- Base of a three-string lute's bridge, on a flat teak top.
- Datum: the wood's surface at the scale line; y towards the neck.
- Strings come up through the wood at y -12, x 0 and ±12.5.
- Three saddles, 11 wide and 19 long, front ends at y -1, move 3 mm either way. Each stands on two M3 screws that press down with 80 N.
- Each saddle is drawn back by an M3 screw on an axis 10 above the wood, pulling 80 N forward. A spring behind each saddle needs 7 mm at mid-travel.
- A pickup's ring begins at y 27.5.
- Must connect electrically to the strings, and to a ground wire that comes up through the wood at x 18, y -20; its bared end is clamped under the plate. Sweat; 200 a year.

The three adjusting screws need a wall to pull on, so the plate is bent up at the rear into a lip 13.5 mm high. The lip's inner face is at y -27, which gives the springs their 7 mm.

Together the screws pull with 240 N, about 8 mm above the plate. Over the 47 mm width, 2 mm of DC01 steel sees 61 MPa. At 1 mm the lever would be 9 mm, and the steel would see about 276 MPa and bend.

Steel also grounds the strings, and black nickel plating protects it. The blank is laser cut and bent with a 1.5 mm inside radius. The lip's 3.4 mm holes leave 1.8 mm of metal above them.

Four countersunk wood screws hold the plate: two in front at x ±19, and two at the rear between the string lines. Their heads lie flush, clear of the saddles. The strings pass through 3 mm holes.

CAD program (CadQuery, mm):

```python
"""Bridge plate."""

import cadquery as cq

BRIDGE_PITCH = 12.5
BODY_T = 42
BRIDGE_W, BRIDGE_FRONT, BRIDGE_REAR, BRIDGE_T, LIP_H, BEND_R, BRIDGE_R = 47, 11.5, -29, 2, 13.5, 1.5, 3
BRIDGE_SCREWS = ((-19, 2), (19, 2), (-BRIDGE_PITCH / 2, -21), (BRIDGE_PITCH / 2, -21))
STRING_Y, STRING_HOLE = -12, 3  # strung through the body
SADDLE_T = 6
SADDLE_Z = BODY_T + 13
M3 = 3
TOP_SCREW = (2.5, 20)
CLEAR = {2.2: 2.4, 2.5: 2.7, 3: 3.4, 3.5: 4, 4: 4.5}
STRING_XS = (-BRIDGE_PITCH, 0, BRIDGE_PITCH)
STRING_HOLES = [(x, STRING_Y) for x in STRING_XS]
SADDLE_AXIS_Z = SADDLE_Z - SADDLE_T / 2

plate = (
    cq.Workplane("YZ")
    .polyline([
        (BRIDGE_REAR, 0),
        (BRIDGE_FRONT, 0),
        (BRIDGE_FRONT, BRIDGE_T),
        (BRIDGE_REAR + BRIDGE_T, BRIDGE_T),
        (BRIDGE_REAR + BRIDGE_T, LIP_H),
        (BRIDGE_REAR, LIP_H),
    ])
    .close()
    .extrude(BRIDGE_W / 2, both=True)
)
plate = plate.edges("|X").edges(">>Y[1]").edges("<Z").fillet(BEND_R)
plate = plate.edges("|X").edges("<Y").edges("<Z").fillet(BEND_R + BRIDGE_T)
plate = plate.edges("(|Z and >Y) or (|Y and >Z)").fillet(BRIDGE_R)

plate = (
    plate.copyWorkplane(cq.Workplane("XY", origin=(0, 0, BRIDGE_T)))
    .pushPoints(BRIDGE_SCREWS)
    .cskHole(CLEAR[TOP_SCREW[0]], 2 * TOP_SCREW[0], 90)
    .pushPoints(STRING_HOLES)
    .hole(STRING_HOLE)
)
plate = (
    plate.copyWorkplane(cq.Workplane("XZ", origin=(0, BRIDGE_REAR, 0)))
    .pushPoints([(x, SADDLE_AXIS_Z - BODY_T) for x in STRING_XS])
    .hole(CLEAR[M3])
)

result = plate
```
